Each wheel of a 1 kg robot car has nine free rollers with soft treads, and this is the hard body inside one: it turns on a fixed 2.0 mm steel pin and carries the tread. Measured from the roller's middle, the wheel's thrust faces stand at 18.2 mm to either side in pockets 10.1 mm across; the tread ends at 16.3 mm, 15.2 mm thick in the middle and 11 mm at its ends. The load is 4.9 N from the floor through the tread, on dry indoor floors, without lubricant, and 180,000 are needed a year.

The core must turn on steel without grease and hold a soft tread without glue. Polypropylene does both: it runs on the pin well enough at 4.9 N, and a suitable TPE fuses to it when moulded over it.

The body is 7 mm thick under the tread, which leaves 4.1 mm of soft material in the middle and 2 mm at the ends. Flanges of 9.4 mm close off the tread at both ends and run against the wheel's thrust faces. They are smaller than the tread's 11 mm ends, so they stay off the floor. At 36 mm overall the core has 0.2 mm of play at each end.

At 180,000 a year it has to drop from the mould ready for its tread. The mould's halves open across the axis, since the flanges would lock them if they drew along it, and two core pins, pulled out at the ends, meet in the middle of the bore. The bore is therefore 2.2 mm there and opens toward the ends, and the roller bears mainly near its middle.

The model, in FreeCAD:

```python
"""Roller core."""

import math

import FreeCAD as App
import Part
from FreeCAD import Vector

DRAFT = 0.6  # degrees, on the bore
LEAN = math.tan(math.radians(DRAFT))
TREAD_HALF = 16.3
CORE_D, CORE_BORE, FLANGE_D, CORE_HALF = 7, 2.2, 9.4, 18


def turned(*outline):
    """A solid of revolution about z from (radius, z) corners."""
    points = [Vector(r, 0, z) for r, z in outline]
    profile = Part.Face(Part.makePolygon(points + points[:1]))
    return profile.revolve(Vector(0, 0, 0), Vector(0, 0, 1), 360)


def make_roller_core():
    r, flange = CORE_D / 2, FLANGE_D / 2
    upper = [(CORE_BORE / 2 + CORE_HALF * LEAN, CORE_HALF - 0.3), (CORE_BORE / 2 + 0.5, CORE_HALF),
             (flange - 0.5, CORE_HALF), (flange, CORE_HALF - 0.5), (flange, TREAD_HALF), (r, TREAD_HALF)]
    lower = [(x, -z) for x, z in reversed(upper)]
    return turned((CORE_BORE / 2, 0), *upper, *lower)


result = make_roller_core()
Part.show(result)
```
